This small wheel carries a digit from one number drum to the next in a pipette's counter, and locks the next drum in between.

- Both drums turn on one axis; the wheel's 1.5 mm steel pin is parallel, 9.1 mm away.
- Datum: the plane between the drums.
- Driven drum, below: a full gear of 20 teeth, module 0.65, from -1.0 to -0.1 mm.
- Driving drum, above: two teeth of the same gear, cut off at 6.93 mm radius, from 0 to 1 mm; then a plain rim of 6.93 mm radius, from 1 to 2 mm, with one notch over the gap of the two teeth.
- Each pass must move the driven drum by one digit, a tenth of a turn.
- The drums' bodies, 8 mm in radius, close the room at -1 and +2 mm.
- No grease; steamed at 121 °C.
- Three in each pipette, 150,000 a year.

A tenth of a turn is two teeth of the 20-tooth gear. With eight teeth on the wheel, two teeth are a quarter turn, so it has four rest positions.

All eight teeth stand from -0.9 to 0.7 mm, where they mesh with the gear below and the two driving teeth above. Every second tooth goes on to 1.8 mm, beside the plain rim. At rest two of these long teeth straddle the rim and can't turn. When the notch arrives, one drops through and the wheel makes its quarter turn.

The wheel is 2.7 mm high in 3 mm of room, so the drums keep it in place and it needs no clip. The bore is 1.6 mm, free on the pin.

PEEK runs dry on the steel pin and stands steam. At 150,000 a year it is injection moulded. All teeth lie in one half of the mould, so short and long ones stay in line, and the gate is on an end face, off the flanks.

CAD program (CadQuery, mm):

```python
"""Carry pinion. Z is the pin's axis; z = 0 is the wheel's lower end, 0.9 mm below the plane between the drums."""

import math
import cadquery as cq

PIN_D = 1.5
MODULE = 0.65
PINION_TEETH = 8
LAYER = 1


def gear(teeth, phase, height, kept=None, module=MODULE, addendum=0.9, thinned=0.1):
    """An involute gear of the given height, with all its teeth or only those that are kept."""
    pitch = module * teeth / 2
    base, root, tip = pitch * math.cos(math.radians(20)), pitch - 1.2 * module, pitch + addendum * module
    involute = lambda r: math.tan(a := math.acos(min(base / r, 1))) - a
    half = lambda r: (math.pi / 2 - thinned / module) / teeth + involute(pitch) - involute(r)
    point = lambda r, side: (r * math.cos(half(r)), side * r * math.sin(half(r)))
    tooth = (
        cq.Workplane("XY")
        .moveTo(*point(root - 0.2, -1))
        .lineTo(*point(base, -1))
        .threePointArc(point((base + tip) / 2, -1), point(tip, -1))
        .lineTo(*point(tip, 1))
        .threePointArc(point((base + tip) / 2, 1), point(base, 1))
        .lineTo(*point(root - 0.2, 1))
        .close()
        .extrude(height)
    )
    wheel = cq.Workplane("XY").circle(root).extrude(height)
    for k in kept or range(teeth):
        wheel = wheel.union(tooth.rotate((0, 0, 0), (0, 0, 1), phase + 360 * k / teeth))
    return wheel


result = (
    gear(PINION_TEETH, 0, 2 * LAYER - 0.4)
    .union(gear(PINION_TEETH, 0, 3 * LAYER - 0.3, range(1, PINION_TEETH, 2)))
    .faces(">Z")
    .workplane(origin=(0, 0, 0))
    .hole(PIN_D + 0.1)
)
```
